This lid closes a lithium battery box and hangs it, 0.1 kg in all, under the deck of a children's robot. All sizes start from the middle of the box's rim, with y rearward and z up.

The rim is 82 mm long and 49 mm wide, with a recess 26 mm wide and 5.7 mm deep in the middle of each end. Tapping screws of 2.2 mm enter the box at (±21, ±37.5). Two M3 standoffs come down from the deck at (0, ±39), and their screws are driven from below through the recesses.

Inside, a loose charger board has its top at z = -15.4 and sits on pegs at (-13, 31) and (13, 21.8); it must not lift when a plug is pulled. A switch knob comes out of the right wall at y = 26.4, in a slot open to the rim, 4.9 mm wide there and 4.4 mm at the knob. The knob's top is at z = -12.05. No finger or wire may get in above it. Yearly need: 20,000.

One moulding can close the box, hang it, hold the board and shut the slot, which saves loose pieces. It is flame-retardant ABS, because it faces the cells.

The plate is 2 mm thick and follows the rim. At each end a rounded ear bridges the recess and carries a 3.2 mm hole on the standoff. The pack's weight thus goes from the box's four screws through the plate to the two ears.

Two posts, 15.4 mm long, reach down to the charger board right over its pegs. The board is held between post and peg and is not bent. The posts taper from 3.2 to 2.6 mm so that they leave the mould.

A tongue on the right fills the switch's slot down to z = -11.85, 0.2 mm above the knob. It narrows downward like the slot and has 0.1 mm of play a side, so it finds its own way in. The mould parts on the plate's inner face, with posts and tongue on one side.

The part in FreeCAD (millimetres):

```python
"""Battery lid."""

import math
import FreeCAD as App
import Part
from FreeCAD import Vector

M3_CLEAR = 3.2
TAPPING_CLEAR = 2.4
BATTERY_SPAN = 78
DRAFT = 1
BOX_L = 82
BOX_W = 49
BOX_WALL = 1.6
BOX_R = 4
BOX_RECESS = (26, 5.7)
BOX_LID_T = 2
BOX_EAR = 3.8
BOX_SCREWS = (42, 75)
CHARGER = (44.2, 13.4, 1.2)
CHARGER_AT = (0, 26.4)
CHARGER_Z = -16.6
CHARGER_PEGS = [(-13, 4.6), (13, -4.6)]
CHARGER_TOP_Z = CHARGER_Z + CHARGER[2]
PACK_SWITCH = (4.4, 8.6, 4.7)
PACK_KNOB = (4, 2, 2)
PACK_TRAVEL = 2
KNOB_PLAY = 0.2
SIDES = (1, -1)


def box_side(z):
    """Where the outside of a side wall lies at height z."""
    return BOX_W / 2 + z * math.tan(math.radians(DRAFT))


def knob_slot(z, play):
    """Width, at height z, of the slot in the right wall down which the switch's knob comes."""
    floor = CHARGER_TOP_Z + (PACK_SWITCH[2] - PACK_KNOB[2]) / 2
    return PACK_KNOB[1] + PACK_TRAVEL + 2 * (KNOB_PLAY - play + (z - floor) * math.tan(math.radians(DRAFT)))


wide, deep = BOX_RECESS
x, y = BOX_W / 2, BOX_L / 2
bend = BOX_R * (1 - math.sqrt(0.5))
edges = []
for s in SIDES:
    root, tip = s * (BOX_L / 2 - deep / 2), s * (BATTERY_SPAN / 2 + BOX_EAR)
    # one long side, then the end with its two corners and its ear
    side_start = Vector(s * x, -s * (y - BOX_R), 0)
    side_end = Vector(s * x, s * (y - BOX_R), 0)
    end_start = Vector(s * (x - BOX_R), s * y, 0)
    ear_start = Vector(s * wide / 2, root, 0)
    ear_end = Vector(-s * wide / 2, root, 0)
    end_end = Vector(-s * (x - BOX_R), s * y, 0)
    next_side = Vector(-s * x, s * (y - BOX_R), 0)
    edges += [
        Part.LineSegment(side_start, side_end).toShape(),
        Part.Arc(side_end, Vector(s * (x - bend), s * (y - bend), 0), end_start).toShape(),
    ]
    edges += Part.makePolygon([end_start, Vector(s * wide / 2, s * y, 0), ear_start]).Edges
    edges.append(Part.Arc(ear_start, Vector(0, tip, 0), ear_end).toShape())
    edges += Part.makePolygon([ear_end, Vector(-s * wide / 2, s * y, 0), end_end]).Edges
    edges.append(Part.Arc(end_end, Vector(-s * (x - bend), s * (y - bend), 0), next_side).toShape())
lid = Part.Face(Part.Wire(edges)).extrude(Vector(0, 0, BOX_LID_T))

holes = []
for s in SIDES:
    holes.append(Part.makeCylinder(M3_CLEAR / 2, BOX_LID_T, Vector(0, s * BATTERY_SPAN / 2, 0)))
    for t in SIDES:
        at = Vector(s * BOX_SCREWS[0] / 2, t * BOX_SCREWS[1] / 2, 0)
        holes.append(Part.makeCylinder(TAPPING_CLEAR / 2, BOX_LID_T, at))
lid = lid.cut(holes)

posts = []  # posts that hold the board down
for px, py in CHARGER_PEGS:
    at = Vector(CHARGER_AT[0] + px, CHARGER_AT[1] + py, CHARGER_TOP_Z)
    posts.append(Part.makeCone(1.3, 1.6, -CHARGER_TOP_Z, at))

tip = CHARGER_TOP_Z + (PACK_SWITCH[2] + PACK_KNOB[2]) / 2 + KNOB_PLAY
sections = []
for z, thick in ((0, BOX_WALL + 0.3), (tip, BOX_WALL - 0.2)):  # a tongue shuts the slot above the knob
    x0, x1 = -box_side(z), -box_side(z) + thick
    y0, y1 = CHARGER_AT[1] - knob_slot(z, 0.1) / 2, CHARGER_AT[1] + knob_slot(z, 0.1) / 2
    sections.append(Part.makePolygon([
        Vector(x0, y0, z), Vector(x1, y0, z), Vector(x1, y1, z), Vector(x0, y1, z), Vector(x0, y0, z),
    ]))
tongue = Part.makeLoft(sections, True)

result = lid.multiFuse(posts + [tongue]).removeSplitter()
Part.show(result)
```
